We need a seat for the front bearing of a small servo motor, between the bearing and its aluminium housing. Measure from the shoulder at the bottom of the housing's 35.00 mm bore. The bore is 10.2 mm deep. Its first 1.2 mm lie in a solid wall; beyond that it is a free-standing hub only about 1.5 mm thick. The bearing, 32 mm outside and 9 mm wide, begins at 1.4 mm and must slide lengthwise under a light wave spring, 31.6 mm across, that fills the space below it. The radial load is 350 N. The housing runs from room temperature to 115 °C, and the bearing's fit must not change with it. 20,000 a year.

If the bearing sat directly in aluminium, its seat would open by 11e-6 x 95 K x 32 mm = 0.03 mm when hot. A ring of C45 steel grows with the bearing, so most of that change is avoided. It is turned from tube and ground inside and out.

The outside is 35.05 mm for a press fit. Heat takes 11e-6 x 95 x 35 = 0.037 mm of that 0.05 mm and leaves 0.013 mm of grip. A bore to H7 may be 0.025 mm over size, which would use that up, so the ring is pressed in with retaining compound. Pressing also closes the bore, so I make it 32.03 mm; enough of the 0.03 mm remains for the bearing to slide. The hub is about as thick as the ring but a third as stiff, so the ring takes about a quarter of the grip: 0.012 mm cold and 0.003 mm hot. That leaves 0.018 mm of play cold and 0.027 mm hot. The fit therefore still changes by 0.009 mm, about a quarter of what it would in bare aluminium, and the demand for no change is missed by that much. Any ring pressed into aluminium loses some of its squeeze when hot, so to meet the demand the housing must be steel too, and grow with ring and bearing. That makes it heavier and changes your brief, so it needs your decision before the ring is ordered.

The solid wall would squeeze the ring harder than the thin hub does, and the bore would end up tapered. The first 4 mm are therefore only 34.95 mm across and lie free; the hub alone grips. The length is the full 10.2 mm, so the spring also lies inside the ring. Chamfers of 0.3 mm lead the ring into the housing and the bearing into the ring.

CAD program (build123d, mm):

```python
"""Front liner."""

from build123d import *

PILOT_H = 3
RECESS_DEPTH = 4
LEAD_IN = 0.3
HUB_END = 16
SEAL_W = 4
SEAL_Z = RECESS_DEPTH - PILOT_H
SEAL_STOP_T = 0.8
WAVE_Z = SEAL_Z + SEAL_W + SEAL_STOP_T
FRONT_BEARING = (15, 32, 9)
FRONT_LINER_D, LINER_GRIP = 35, 0.05  # a steel seat keeps its fit on the bearing to about 0.009 when the housing is hot
LINER_PILOT_L, LINER_PILOT_PLAY = 4, 0.05  # the front liner's nose is free in the solid wall, and only the thin hub grips it
FLOAT_PLAY = 0.03  # pressed in, the liner keeps 0.012 to 0.02 of this, and the front bearing slides in it


def half_section(points):
    """The closed outline (radius, z) of a round piece."""
    with BuildSketch(Plane.XZ) as section:
        with BuildLine():
            Polyline(*points, close=True)
        make_face()
    return section.sketch


inside, outside, length = (FRONT_BEARING[1] + FLOAT_PLAY) / 2, (FRONT_LINER_D + LINER_GRIP) / 2, HUB_END - WAVE_Z
nose = (FRONT_LINER_D - LINER_PILOT_PLAY) / 2
with BuildPart() as liner:
    revolve(half_section([(inside, 0), (nose - LEAD_IN, 0), (nose, LEAD_IN), (nose, LINER_PILOT_L - LEAD_IN), (outside, LINER_PILOT_L), (outside, length),
                          (inside + LEAD_IN, length), (inside, length - LEAD_IN)]), Axis.Z)

result = liner.part
```
